A motor's rear ball bearing, 12 mm outside and 4 mm wide, must be held true in the housing and left free to slide as the rotor grows; a split wave washer, 12.4 mm across and 0.6 mm high when squeezed, presses it forward with 6 N. Zero is the bearing's front face, where the housing's 24.6 mm bore narrows to 24 mm through a 0.5 mm cone. An encoder board rests at 9.3 mm on M2 screws at (8.5, 3) and (-8.5, -3) mm from the axis, and a cover's posts need M2 threads at (-8.5, 3) and (8.5, -3); a socket 10 mm wide hangs 2.9 mm ahead of the board above y = 9 mm, and encoder parts up to 9 mm across turn between. Two M2 screws enter from above, 4.5 mm apart at 2.8 mm; 5,000 a year.

The bearing must share the housing's axis, so the 24.56 mm outside and the 12 mm seat are turned in one chucking. 6061-T6 aluminium is light, machines cleanly and holds M2 threads. The nose has the same cone as the housing, which stops it in depth.

The seat is 4.6 mm deep, for bearing and squeezed washer. At its rear a groove 12.6 mm across lets the washer spring out and stay captive during assembly. A 1 mm lip with a 9.6 mm hole backs the washer and clears the turning encoder hub.

Behind the lip I mill away everything but two lands, each 4.5 x 10.5 mm and 3.7 mm high. Each carries one board screw and one cover screw, and the space between them is free for magnet and socket. The two threaded holes from above stop short of the bearing seat.

The part in CadQuery (millimetres):

```python
"""Rear holder."""

import math
import cadquery as cq

TAP_DRILL = {2: 1.6, 2.5: 2.05, 4: 3.3, 8: 7.25}
LEAD_IN = 0.3
SLIP = 0.04
REAR_D = 12
REAR_W = 4
REAR_X = 58
WAVE_H = 0.6
STATOR_D = 24
HOLDER_D, LIP_T, LIP_BORE = 24.6, 1, 9.6
CONE_LEN = 0.5  # the body's cone leads the stator into its seat; the holder's nose then stops on it
HOLDER_SEAT, WAVE_GROOVE_D, WAVE_GROOVE_W = REAR_W + WAVE_H, 12.6, 1  # the wave washer springs into the groove and stays there
HOLDER_H = HOLDER_SEAT + LIP_T
LAND_W, LAND_H, LAND_OFFSET, LAND_PITCH = 4.5, 3.7, 8.5, 6
BOARD_SCREWS = [(LAND_OFFSET, LAND_PITCH / 2), (-LAND_OFFSET, -LAND_PITCH / 2)]
COVER_SCREWS = [(-x, y) for x, y in BOARD_SCREWS]
HOLDER_SCREW_PITCH, HOLDER_SCREW_X = 4.5, REAR_X + HOLDER_H / 2
SMALL_THREAD = 2
SMALL_TAP_DEPTH = 4.7
SMALL_DRILL_DEPTH = 5.4


def turned(points):
    """The solid that an outline of (diameter, z) points encloses, revolved about z."""
    return (
        cq.Workplane("XZ")
        .polyline([(d / 2, z) for d, z in points])
        .close()
        .revolve(360, (0, 0, 0), (0, 1, 0))
    )


def drill_point(d):
    return d / 2 / math.tan(math.radians(59))


def blind_hole(d, depth, tap, tap_depth):
    """A drilled and tapped hole with its point; its mouth is at z = 0 and it runs to -z."""
    return turned([(0, 0), (tap, 0), (tap, -tap_depth), (d, -tap_depth), (d, -depth), (0, -depth - drill_point(d))])


HOLDER_LEN = HOLDER_H + LAND_H
HOLDER_OUTSIDE = [
    (STATOR_D, 0),
    (HOLDER_D - SLIP, CONE_LEN * (1 - SLIP / (HOLDER_D - STATOR_D))),
    (HOLDER_D - SLIP, HOLDER_H),
]
HOLDER_INSIDE = [
    (REAR_D + 2 * LEAD_IN, 0),
    (REAR_D, LEAD_IN),
    (REAR_D, HOLDER_SEAT - WAVE_GROOVE_W),
    (WAVE_GROOVE_D, HOLDER_SEAT - WAVE_GROOVE_W),
    (WAVE_GROOVE_D, HOLDER_SEAT),
    (LIP_BORE, HOLDER_SEAT),
    (LIP_BORE, HOLDER_H),
]

holder = turned(HOLDER_OUTSIDE + HOLDER_INSIDE[::-1])
lands = (
    cq.Workplane("XY", origin=(0, 0, HOLDER_H))
    .pushPoints([(-LAND_OFFSET, 0), (LAND_OFFSET, 0)])
    .slot2D(LAND_PITCH + LAND_W, LAND_W, 90)
    .extrude(LAND_H)
)
holder = holder.union(lands)

tapped = blind_hole(TAP_DRILL[SMALL_THREAD], SMALL_DRILL_DEPTH, SMALL_THREAD, SMALL_TAP_DEPTH)
for x, y in BOARD_SCREWS + COVER_SCREWS:
    holder = holder.cut(tapped.translate((x, y, HOLDER_LEN)))

radial = tapped.rotate((0, 0, 0), (1, 0, 0), -90)
for x in (-HOLDER_SCREW_PITCH / 2, HOLDER_SCREW_PITCH / 2):
    holder = holder.cut(radial.translate((x, HOLDER_D / 2, HOLDER_SCREW_X - REAR_X)))

result = holder
```
